At the tail of a small rover a seeder slides on two upright 3 mm rods that stand in a shelf. This piece holds their upper ends and stops the seeder at the top of its travel.

Datum: the front rod's axis and the top of the frame wall; the wall is to the left.

- The rear rod stands 12 mm behind. Both end 3 mm above datum.
- The wall's top runs from 12.5 to 19.5 mm left and from 22 mm behind to 4 mm ahead. It has pilot holes for 2.9 mm tapping screws, 13 mm long, 16 mm left: one level with the front rod, one 18 mm behind.
- The seeder's hopper rises past on the right, 4.5 mm from the rods' axes, and can wander by 1 mm.
- Loads: 20 N upward from the seeder, 10 N sideways on a rod.
- Dusty field; one a year.

This is a small plate with blind holes on one side, needed once, so I print it in PA12 powder.

It is 4.5 mm thick. The rods enter 3 mm from below, in 3.2 mm seats with a small countersink to find their ends. The seats are 3.5 mm deep, and 1 mm of nylon closes each. The rods are shut in between shelf and cap and need no fastening of their own. Seats of 3 mm would leave their ends no room: a rod 0.2 mm too long, or a seat as much too shallow, would hold the cap off the wall, and the screws would then bend it. The spare 0.5 mm takes up both together.

The right edge is a compromise. It stands 3 mm from the rod axes, which leaves 1.4 mm of wall beside the seats and 1.5 mm to the hopper, more than the hopper can wander. The two corners on that side are rounded to 2 mm.

The seeder stops flat against the underside. Its 20 N, 16 mm from the screws, bends the plate between their holes with only 5 N/mm². Two screws through 3.4 mm holes hold it, with 8.5 mm of thread in the wall.

CAD program (CadQuery, mm):

```python
"""Guide cap. Holds the rods' upper ends, and stops the seeder as it rises.

x runs forward and y to the left from the rover's origin, so the front rod's axis is at x = -99, y = 20.5; z = 0 is the top of the frame wall.
"""

import cadquery as cq

M3_CLEAR = 3.4
LEAD_IN = 0.3
SERVO_LUG_Z = (-10.5, -8)
DRUM_X = -105.5
ROW_Y = 7
DRUM_Z = 50
SEEDER_X = (-9, 10.5)
SEEDER_Y = (-7, 9)
HOPPER_TOP = 35
GUIDE_X = (6.5, -5.5)
GUIDE_Y = 13.5
GUIDE_SEAT = 3.2
GUIDE_DEPTH = 3  # the rods enter so far
GUIDE_END_ROOM = 0.5  # above the rods' ends, so that a long rod can't hold the cap off the wall
SLEEVE_Z = (3, HOPPER_TOP)
LIFT_MODULE = 1
LIFT_TEETH = 18
RACK_X = 4
LIFT_R = LIFT_MODULE * LIFT_TEETH / 2
LIFT_AXIS = (DRUM_X + RACK_X - LIFT_R, ROW_Y + 25, DRUM_Z + SLEEVE_Z[0] + 3)
FRAME_TAIL = -121
FRAME_WALL_T = 7
FRAME_WALL_Y = LIFT_AXIS[1] - SERVO_LUG_Z[1] - FRAME_WALL_T
SEEDER_ROOM = 1.5  # beside the shelf and the cap: the seeder passes their edges with all its play on the rods
SHELF_Y = ROW_Y + SEEDER_Y[1] + SEEDER_ROOM
GUIDES = [(DRUM_X + x, ROW_Y + GUIDE_Y) for x in GUIDE_X]
GUIDE_CAP_T, CAP_SCREWS = 4.5, [(x, FRAME_WALL_Y + FRAME_WALL_T / 2) for x in (-99, -117)]


def block(x, y, z):
    """A box between three pairs of coordinates."""
    return (
        cq.Workplane("XY", origin=(min(x), min(y), min(z)))
        .box(abs(x[1] - x[0]), abs(y[1] - y[0]), abs(z[1] - z[0]), centered=False)
    )


def guide_seats(piece):
    """Blind seats for the rods, from the underside of the piece."""
    return (
        piece.faces("<Z")
        .workplane(origin=(0, 0, 0))
        .pushPoints([(x, -y) for x, y in GUIDES])  # seen from below, y is reversed
        .cskHole(GUIDE_SEAT, GUIDE_SEAT + 2 * LEAD_IN, 90, depth=GUIDE_DEPTH + GUIDE_END_ROOM)
    )


cap = block((FRAME_TAIL, DRUM_X + SEEDER_X[1]), (SHELF_Y, FRAME_WALL_Y + FRAME_WALL_T), (0, GUIDE_CAP_T))
cap = cap.edges("|Z").edges("<Y").fillet(2)
cap = guide_seats(cap)
cap = cap.faces(">Z").workplane(origin=(0, 0, 0)).pushPoints(CAP_SCREWS).hole(M3_CLEAR)

result = cap
```
